- Outer ring of a drone motor's rotor: holds the magnets and closes their magnetic circuit.
- Datum: the shoulder of an aluminium end cap, z = 0, with z counted downward.
- Cap: shoulder 92 mm across; spigot 88.05 mm diameter (js7), from z = 0 to 3. Ten air ports, each 16 mm wide, cut through both.
- Magnets: 42 poles in a set 87.94 mm outside, from z = 3 to 23, bonded in; take 0.8 T at their backs.
- A fixed deck lies at z = 29. Air must enter above it.
- Turns at up to 3,900 rpm and passes 5.5 N m to the cap. The magnets weigh 100 g.
- The joint with the cap must stay shut in the cold, when the aluminium shrinks.
- Rain and spray, 0 to 40 °C.
- Yearly need: 1,200.

The circuit needs iron, so the ring is mild steel S235. A plain ring with one close bore is a turning job.

Magnetism sets the wall. Poles are 6.6 mm apart at the bore and half of each pole's flux runs each way, so a 2 mm wall carries 0.8 × 3.3 / 2 = 1.3 T, below saturation. It also brings the outside to 92 mm, flush with the cap. Spinning the magnets adds only about 2 MPa.

The bore is 88 mm, JS6. On the spigot it is 0.05 mm tight, which keeps the joint shut as the aluminium shrinks. At the tightest fit, 0.08 mm, the hoop stress at 20 °C is below 190 MPa even if the spigot did not give. By 40 °C the aluminium has outgrown the steel by another 0.02 mm, which would bring it to about 235 MPa, the steel's yield point, and the ring also bends where it bridges the ports. The spigot does give, which lowers both. Any yielding that is left costs a few hundredths of the 0.10 mm squeeze, and the ring stays tight. Retaining compound helps carry the torque.

At 27.5 mm long, the ring covers the magnets and leaves 1.5 mm above the deck for air. All edges have 0.5 mm chamfers, which also start the press fit. Paint keeps off rust. The bore is masked for the fit and the bond, so once the magnets are in, the steel still bare there must be painted by brush: the last 4.5 mm below them, and the patches at the ports.

The part in build123d (millimetres):

```python
"""Flux ring."""

from build123d import *

LEAD_IN = 0.5
POD_D = 92
RING_ID = 88
RING_Z = 24.5
BELL_Z = 58
BELL_T = 6


def outline(points, radii=None, plane=Plane.XY):
    """A closed polygon; radii gives the corners that are rounded, by their number."""
    with BuildSketch(plane) as sketch:
        with BuildLine():
            Polyline(*points, close=True)
        make_face()
        for k, radius in (radii or {}).items():
            fillet(sketch.vertices().sort_by_distance(Vector(*points[k]))[0], radius)
    return sketch.sketch


def spin(points, mode=Mode.ADD, place=Location()):
    """Revolves a polygon of (radius, z) about z."""
    add(place * Solid.revolve(outline(points, plane=Plane.XZ).face(), 360, Axis.Z), mode=mode)


RING_H = BELL_Z - BELL_T - RING_Z

with BuildPart() as ring:
    spin([(RING_ID / 2 + LEAD_IN, 0), (POD_D / 2 - LEAD_IN, 0), (POD_D / 2, LEAD_IN), (POD_D / 2, RING_H - LEAD_IN), (POD_D / 2 - LEAD_IN, RING_H),
          (RING_ID / 2 + LEAD_IN, RING_H), (RING_ID / 2, RING_H - LEAD_IN), (RING_ID / 2, LEAD_IN)])

result = ring.part
```
